It closes one side of a gripper's head and carries the position sensor. x counts from the head's rear face, z from the cylinder axis.

- Head: a flat 82 mm long and 41 mm high. M4 threads at x 34, z −14 and at x 70.5, z ±14.
- Guide roller behind: its 15 mm end lies 0.2 mm under the flat and travels from x 25 to 43 at z 0. It must not come out.
- Pivot pin, 10 mm, at x 60, z −14.5: also 0.2 mm under the flat, and also to be kept in.
- Bought inductive cartridge outside: M4 screws into the head at x 7 and 65, z 0. Two 5 mm square sensing heads at x 20.3 and 49.2 reach 3.1 mm below its base and shift by ±1 mm. They read up to 1.5 mm, and are to stand 0.5 mm from the roller when it lies 0.2 mm under the flat.
- Weld spatter outside. 600 a year.

The sensor fixes the thickness. The heads reach 3.1 mm down and need 0.5 mm to a roller that lies 0.2 mm under the flat, so the plate is 3.1 + 0.5 − 0.2 = 3.4 mm. A roller that drifts out against the plate still leaves them 3.4 − 3.1 = 0.3 mm.

One long window serves both sensing heads and their adjustment. It is 9 mm high, which leaves 2 mm above and below each head, yet its edges still overlap the 15 mm roller end by 3 mm each and keep it in. The solid plate covers the pivot pin.

The forces are small, so aluminium sheet is enough. A laser cuts outline and window from 4 mm sheet without tooling. Sheet of 3.4 mm is not stocked, so 0.6 mm is then milled off the outer face, in the set-up that countersinks the holes. Black anodising finishes it. The outline is 77.7 × 40 mm, inside the head's flat. Three countersunk holes keep the screw heads under the surface, and two plain 4.5 mm holes let the cartridge's screws through to the head.

The part in FreeCAD (millimetres):

```python
"""Sensor plate. X is the brief's x, Y points down to its -z, and Z points outward from the head's flat."""

import FreeCAD as App
import Part
from FreeCAD import Vector

SMALL_LEAD = 0.3
CLEARANCE = {4: 4.5, 5: 5.5, 6: 6.6, 8: 8.2}
SINK = {4: 9.5, 5: 11.7}  # countersinks for ISO 10642
STROKE = 18  # the roller's travel; it can run up to 0.6 further
PLATE_L, PLATE_H, PLATE_T, PLATE_R, PLATE_GAP = 78, 40, 3.4, 1, 0.3
PLATE_SCREWS = [(34, 14), (70.5, 14), (70.5, -14)]
PIN_X = 43
LAND_L = 2
TARGET_D = 15
CLOSED_POINT, OPEN_POINT = LAND_L / 2, 2.5  # travel still to go, in closing and in opening, when the edge of the roller's end crosses a head's middle
WINDOW_H, SENSOR_TRIM = 9, 1  # the window's edges keep the roller in; the cartridge shifts this far each way to trim the switching point
SENSOR_SCREWS = (7, 65)


def countersunk_hole(d, depth, top):
    """The cutter for a countersunk hole that goes down along -Z from the point top."""
    sink = (SINK[d] - CLEARANCE[d]) / 2
    down = Vector(0, 0, -1)
    cone = Part.makeCone(SINK[d] / 2, CLEARANCE[d] / 2, sink, top, down)
    shank = Part.makeCylinder(CLEARANCE[d] / 2, depth - sink, top + down * sink, down)
    return cone.fuse(shank)


PROBE_XS = [PIN_X - STROKE + OPEN_POINT - (TARGET_D / 2 - SMALL_LEAD), PIN_X - CLOSED_POINT + (TARGET_D / 2 - SMALL_LEAD)]


def sensor_window():
    x1, x2 = PROBE_XS[0] - SENSOR_TRIM, PROBE_XS[1] + SENSOR_TRIM
    r = WINDOW_H / 2
    edges = [
        Part.LineSegment(Vector(x1, -r, 0), Vector(x2, -r, 0)).toShape(),
        Part.Arc(Vector(x2, -r, 0), Vector(x2 + r, 0, 0), Vector(x2, r, 0)).toShape(),
        Part.LineSegment(Vector(x2, r, 0), Vector(x1, r, 0)).toShape(),
        Part.Arc(Vector(x1, r, 0), Vector(x1 - r, 0, 0), Vector(x1, -r, 0)).toShape(),
    ]
    return Part.Face(Part.Wire(edges))


def cover_plate():
    plate = Part.makeBox(PLATE_L - PLATE_GAP, PLATE_H, PLATE_T, Vector(PLATE_GAP, -PLATE_H / 2, 0))
    corners = [e for e in plate.Edges if abs(e.CenterOfMass.z - PLATE_T / 2) < 0.01]
    plate = plate.makeFillet(PLATE_R, corners)
    rim = [e for e in plate.Edges if e.CenterOfMass.z > PLATE_T - 0.01]
    plate = plate.makeChamfer(SMALL_LEAD, rim)
    for x, y in PLATE_SCREWS:
        plate = plate.cut(countersunk_hole(4, PLATE_T, Vector(x, y, PLATE_T)))
    return plate


part = cover_plate()
part = part.cut(sensor_window().extrude(Vector(0, 0, PLATE_T)))
for x in SENSOR_SCREWS:
    part = part.cut(Part.makeCylinder(CLEARANCE[4] / 2, PLATE_T, Vector(x, 0, 0)))

result = part
Part.show(result)
```
